A robot's head nods 15 degrees each way on this axle. Distances run along the axle from the middle, the same on both sides unless said.

The neck's fork has steel cheeks from 27 to 30 mm; the plain one has an 8 mm bore. The head's bearings, 8 mm bore, lie from 41.1 to 46.1 mm, fixed in a sheet bracket whose width varies by some tenths. On the gear side, a spacer is pressed into the cheek and reaches to the bearing; its bore is 8 mm from 31.5 mm outward, and 8.2 before that. That side must locate the head, with end play under 0.5 mm. The other bearing must be free to shift by a millimetre.

The axle goes in from one end once all is in line. Expect the head's 14 N plus a 40 N sideways push 150 mm above the axle. It runs dry, indoors. 1,500 a year.

Since it is pushed through cheeks, spacer and bearings from one end, the pin has one diameter all along: 7.97 mm, a slip fit in 8. It is turned from stainless steel 303, which needs no coating that would spoil the fit, then ground centreless.

Three grooves, 6 mm in diameter and 0.75 wide, take retaining clips. Two of them hold cheek, spacer and bearing together on the gear side. Their working faces are at 26.85 and 46.25 mm, which is 19.4 mm for a stack of 19.1. The clips are 0.7 mm thick and shift by 0.05 mm each in their grooves, so the head has 0.4 mm of end play, which leaves only 0.1 mm for the tolerances of cheek, spacer, bearing and grooves. That is too little: the bearing alone may be 0.12 mm narrow and the cheek's sheet as much too thin, which makes 0.64 mm and misses the limit. So a shim ring 8 x 14 must go between the inner clip and the cheek, the thickest from 0.1 to 0.5 mm that still lets the clips in; at 0.64 mm, one of 0.5 leaves 0.14. The third stands 1.5 mm outside the other bearing, so that bearing can float when the bracket is wide or narrow.

The push gives 40 × 150 / 87 = 69 N at each bearing, plus 7 N of weight. Over 13.6 mm from the cheek that is 1.0 N m, or 21 MPa. Even at the inner groove, 6 mm thick, it would be 49 MPa; the outer ones lie beyond the bearings. Chamfers of 0.5 mm lead the pin in; its length is 100.7 mm.

CAD program (FreeCAD, mm):

```python
"""Nod pin."""

import FreeCAD as App
import Part
from FreeCAD import Vector

PLATE_T = 3
FIT = 0.03
YOKE_X = 30
NOD_CHEEK_X = 42
NOD_FLANGE = 1.1
PIN_D = 8
NOD_PLAY = 0.15
NOD_FLOAT = 1.5
CLIP_GROOVE_D, CLIP_GROOVE_W, PIN_END = 6, 0.75, 2  # DIN 6799


def tube(outside, bore, z0, z1):
    base = Vector(0, 0, z0)
    outer = Part.makeCylinder(outside / 2, z1 - z0, base)
    return outer.cut(Part.makeCylinder(bore / 2, z1 - z0, base))


NOD_OUT = NOD_CHEEK_X + PLATE_T + NOD_FLANGE  # a bearing's outer face
PIN_CLIPS = [(-NOD_OUT - NOD_FLOAT, -1), (YOKE_X - PLATE_T - NOD_PLAY, -1), (NOD_OUT + NOD_PLAY, 1)]
PIN_GROOVES = [sorted((z, z + s * CLIP_GROOVE_W)) for z, s in PIN_CLIPS]
PIN_HALF = PIN_END - PIN_GROOVES[0][0]

d = PIN_D - FIT
part = Part.makeCylinder(d / 2, 2 * PIN_HALF, Vector(0, 0, -PIN_HALF))
part = part.makeChamfer(0.5, [e for e in part.Edges if isinstance(e.Curve, Part.Circle)])
for groove in PIN_GROOVES:
    part = part.cut(tube(PIN_D + 1, CLIP_GROOVE_D, *groove))

result = part
Part.show(result)
```
